This part pulls a centrifuge rotor onto its tapered shaft with 2.5 kN, then jacks it off again. It stays in the rotor. Heights are from the top of the spring washer it presses on.

- Shaft: M6 × 1 female thread, starting at −5.8 mm, at least 10 mm deep.
- Hub: 6.6 mm hole below the washer; 18 mm well above it, up to 9.7 mm.
- Circlip across the well, underside at 7.1 mm: the screw must rise about 5 mm, then push on it. Its lugs leave 10.8 mm free when seated, and 9.8 mm while it is squeezed in with the screw already in place.
- User: 5 mm hex key, up to 4 N m, through a 16 mm hole whose upper edge is at 13.2 mm. The cover's top is at 19.2 mm.
- Steam at 121 °C; 1,500 a year.

At 2.5 kN the M6 thread carries 2,500 / 20.1 = 124 MPa. Aged 17-4PH takes that easily, resists steam, and gives a hard socket for daily use.

The 14 mm shank reaches 8.2 mm into the shaft. After the 2 mm collar has risen 5.1 mm to the circlip, about 2.4 mm of full thread is left to jack the rotor off.

The collar is 17.6 mm across, so the 18 mm well guides it and the circlip can't let it past. Above it, a 9.2 mm waist gives the squeezed lugs room during fitting. The head is 10.5 mm, just under the seated lugs, and ends at 17 mm: above the hole's edge but below the cover's top.

It is turned and threaded from bar. The socket is broached 5 mm deep over a 6.5 mm pilot, which leaves room for the chips.

The model, in FreeCAD:

```python
"""Rotor screw."""

import math
import FreeCAD as App
import Part
from FreeCAD import Vector

CHAMFER = 0.7  # lead-in of threads
SCREW_D = 6  # M6 into the motor shaft
SHANK_L = 14  # goes 8 into the shaft
COLLAR_D = 17.6
COLLAR_T = 2
WAIST_D = 9.2  # clears the circlip's lugs while it is fitted, with the screw held up
WAIST_Z = 8.5
HEAD_D = 10.5
HEAD_Z = 17
SOCKET_AF = 5  # takes a 5 mm hex key, ISO 2936
SOCKET_PLAY = 0.04
SOCKET_MOUTH = 6
SOCKET_DEPTH = 5
PILOT_DEPTH = 6.5  # chip room for the broach
DRILL_POINT = 140


def rim(part, d, z):
    """The circular edge of diameter d at height z."""
    return [e for e in part.Edges if isinstance(e.Curve, Part.Circle) and abs(2 * e.Curve.Radius - d) < 1e-3 and abs(e.Curve.Center.z - z) < 1e-3]


point = SOCKET_AF / 2 / math.tan(math.radians(DRILL_POINT / 2))
collar = Part.makeCylinder(COLLAR_D / 2, COLLAR_T)
waist = Part.makeCylinder(WAIST_D / 2, WAIST_Z)
head = Part.makeCylinder(HEAD_D / 2, HEAD_Z - WAIST_Z, Vector(0, 0, WAIST_Z))
shank = Part.makeCylinder(SCREW_D / 2, SHANK_L, Vector(0, 0, -SHANK_L))
screw = collar.multiFuse([waist, head, shank]).removeSplitter()
screw = screw.makeChamfer(CHAMFER, rim(screw, HEAD_D, HEAD_Z) + rim(screw, SCREW_D, -SHANK_L))

# Drilled pilot and hex socket
pilot = Part.makeCylinder(SOCKET_AF / 2, PILOT_DEPTH, Vector(0, 0, HEAD_Z - PILOT_DEPTH))
sink = (SOCKET_MOUTH - SOCKET_AF) / 2  # 90 degree countersink
mouth = Part.makeCone(SOCKET_AF / 2, SOCKET_MOUTH / 2, sink, Vector(0, 0, HEAD_Z - sink))
tip = Part.makeCone(0, SOCKET_AF / 2, point, Vector(0, 0, HEAD_Z - PILOT_DEPTH - point))
corner_r = (SOCKET_AF + SOCKET_PLAY) / 2 / math.cos(math.radians(30))
corners = [
    Vector(corner_r * math.cos(math.radians(60 * i)), corner_r * math.sin(math.radians(60 * i)), HEAD_Z - SOCKET_DEPTH)
    for i in range(6)
]
socket = Part.Face(Part.makePolygon(corners + corners[:1])).extrude(Vector(0, 0, SOCKET_DEPTH))
for tool in (pilot, mouth, tip, socket):
    screw = screw.cut(tool)

result = screw.removeSplitter()
Part.show(result)
```
